A mower's 70 kg cutting deck hangs from four swinging arms, each held by a 12 mm pin between two upright lugs; this part is the lug. The pin's axis is 63 mm above the top of the deck, which is 3 mm steel sheet. Each arm is 8 mm thick, 9 mm with its bush's flange, has an end of 15 mm radius, and swings through 43° as the deck is raised. On a 45° bank the deck pushes sideways with 486 N in all. Deck and frame are separate weldments, so the pins' places vary by a millimetre or so. Clippings and rain get everywhere. At eight a machine, 4,000 are needed a year.

Sideways load decides this piece, because it bends the lug about its foot. A 6 mm plate of S235 widens from a rounded head to a 56 mm foot. If a single lug took the whole 486 N at 63 mm, the foot would see 91 MPa. Shared by four forks it is 23 MPa.

The shape is flat, so it is laser cut and needs no bending, and it is black powder coated with the deck. A tab 20 mm wide and 2.5 mm deep drops into a slot in the deck. It sets the lug's place for welding and stays 0.5 mm short of the deck's underside. The hole is 12.5 mm, half a millimetre over the pin, which helps when four pins must line up between two weldments. The head has 8.75 mm of metal above the hole.

The part in CadQuery (millimetres):

```python
"""Deck lug. The pin's axis is x, through the origin; the top of the deck is at z = -63."""

import math
import cadquery as cq

PIVOT_Z = 354
PIN_D = 12
ARM_L = 200
ARM_DIP = 32
ARM = (ARM_L * math.cos(math.radians(ARM_DIP)), -ARM_L * math.sin(math.radians(ARM_DIP)))
TENON_W = 20  # width of the tab
FORK_T = 6
DECK_T = 3
DECK_Z = 185

low = DECK_Z - PIVOT_Z - ARM[1]
part = (
    cq.Workplane("YZ")
    .polyline([(-28, low), (28, low), (13, 15), (-13, 15)])
    .close()
    .extrude(FORK_T / 2, both=True)
    .edges("|X and >Z")
    .fillet(13)
)
tab = (
    cq.Workplane("XY", origin=(0, 0, low))
    .rect(FORK_T, TENON_W)
    .extrude(-(DECK_T - 0.5))
)
pin = cq.Workplane("YZ").circle((PIN_D + 0.5) / 2).extrude(FORK_T, both=True)

result = part.union(tab).cut(pin)
```
